An ultrasonic sensor looks out sideways through the left front flank of a cleaning robot. This part holds it in the flank's cover and gives its beam a clean way out.

Position of the sensor's opening: 209 mm left of the centre plane, 252 mm ahead of the drive axle, 375 mm above the floor, facing straight left. The cover's outer surface is about 227 mm from the centre plane there. It curves inwards towards the nose and outwards towards the rear.

The sensor has two round 16 mm transducers side by side, lengthwise, 16.8 mm between centres. They stand 9 mm out of a body 36.4 x 20.4 mm.

The cover is an ABS moulding that leaves its tool towards the nose. The outside must look continuous. Splash water; 1,500 a year.

The recess opens to the side, while the cover leaves its tool forwards. Moulded into the cover, it would need a deep slide. As a small piece of its own it comes straight out of a simple tool, sideways. I make it in ABS too, so it bonds to the cover and matches it.

It is a cup with 2.2 mm walls; only the slanting rear one is thicker, about 3.1 mm at the floor and 2.3 mm at the rim. The floor is 38 x 22 mm, with a 34 x 17.4 mm hole that passes both transducers with about 0.6 mm to spare. The sensor's body is bonded behind it. The transducers stand 6.8 mm into the cup and end at least 5 mm below the surface, safe from knocks.

The rear wall flares by 37 degrees, because the body widens towards the rear and a straight wall would clip the beam. The front wall leans only 2.5 degrees, and top and bottom about one, as draft. The outer rim follows the cover's surface.

CAD program (FreeCAD, mm):

```python
"""Left sonar holder."""

import math
import FreeCAD as App
import Part
from FreeCAD import Vector

SEAM_Y = 88  # front shell meets rear shell; the body is widest here
FLANK_DRAFT = 0.015
FRONT_FULLNESS = (3.1, 5.2)  # exponents of the plan, across and along
SONAR_SIDE = (209, -252, 375)
SONAR_SLOT = (38, 22)
HOLDER_WALL = 2.2
SONAR_HOLE = (34, 17.4)
X = Vector(1, 0, 0)
Y = Vector(0, 1, 0)


def flank(z):
    return 264 - 0.066 * (z - 160)


def nose(z):
    return -401 + 0.178 * (z - 200)


def within(p):
    """Whether p lies inside the skin."""
    n, m = FRONT_FULLNESS
    along = abs(p.y - SEAM_Y)
    return (abs(p.x) / (flank(p.z) - FLANK_DRAFT * along)) ** n + (along / (SEAM_Y - nose(p.z))) ** m < 1


def on_skin(start, way):
    """Where the line from start, inside the body, leaves the skin."""
    way = Vector(way).normalize()
    lo, hi = 0, 700
    for _ in range(26):
        mid = (lo + hi) / 2
        lo, hi = (mid, hi) if within(start + way * mid) else (lo, mid)
    return start + way * lo


def curve(points):
    """A spline with even knots, so that lofts between such curves stay fair."""
    spline = Part.BSplineCurve()
    spline.interpolate(Points=points, Parameters=[float(k) for k in range(len(points))])
    return spline.toShape()


def plan(z, first, last, steps):
    """Points of the body's plan from one bearing to another; 0 is +x and -90 the nose."""
    turns = [math.radians(first + (last - first) * k / steps) for k in range(steps + 1)]
    return [on_skin(Vector(0, SEAM_Y, z), Vector(math.cos(t), math.sin(t) * (1.6 if math.sin(t) < 0 else 1), 0))
            for t in turns]


def rounded(x, y, z, w, h):
    """A slot with y across and z up, as a wire."""
    r = h / 2 - 0.3
    arcs = []
    for sy, sz, middle in ((1, 1, 45), (-1, 1, 135), (-1, -1, 225), (1, -1, 315)):
        centre = Vector(x, y + sy * (w / 2 - r), z + sz * (h / 2 - r))
        turns = [math.radians(middle + turn) for turn in (-45, 0, 45)]
        arcs.append(Part.Arc(*[centre + Vector(0, r * math.cos(t), r * math.sin(t)) for t in turns]))
    edges = []
    for a, b in zip(arcs, arcs[1:] + arcs[:1]):
        edges += [a.toShape(), Part.LineSegment(a.EndPoint, b.StartPoint).toShape()]
    return Part.Wire(edges)


def front_hull(z0, z1):
    """The front half of the body, below the crease: one taper."""
    def section(z):
        points = plan(z, 0, -180, 36)
        back = Part.makePolygon([points[-1], points[-1] + Y * 150, points[0] + Y * 150, points[0]])
        return Part.Wire([curve(points)] + back.Edges)
    return Part.makeLoft([section(z0), section(z1)], True, True)


def sonar_flare(grow):
    """The mouth of the sonar that looks sideways."""
    x, y, z = SONAR_SIDE
    w, h = SONAR_SLOT[0] + 2 * grow, SONAR_SLOT[1] + 2 * grow
    return Part.makeLoft([rounded(x - grow, y, z, w, h), rounded(x + 45, y + 16, z, w + 36, h + 2)], True, True)


def make_left_sonar_holder():  # a piece of its own, bonded in, since it opens across the shell's pull
    x, y, z = SONAR_SIDE
    holder = sonar_flare(HOLDER_WALL).common(front_hull(320, 430))
    hole = Part.Face(rounded(x - 5, y, z, *SONAR_HOLE)).extrude(X * 7)
    return holder.cut(sonar_flare(0)).cut(hole).removeSplitter()


result = make_left_sonar_holder()
Part.show(result)
```
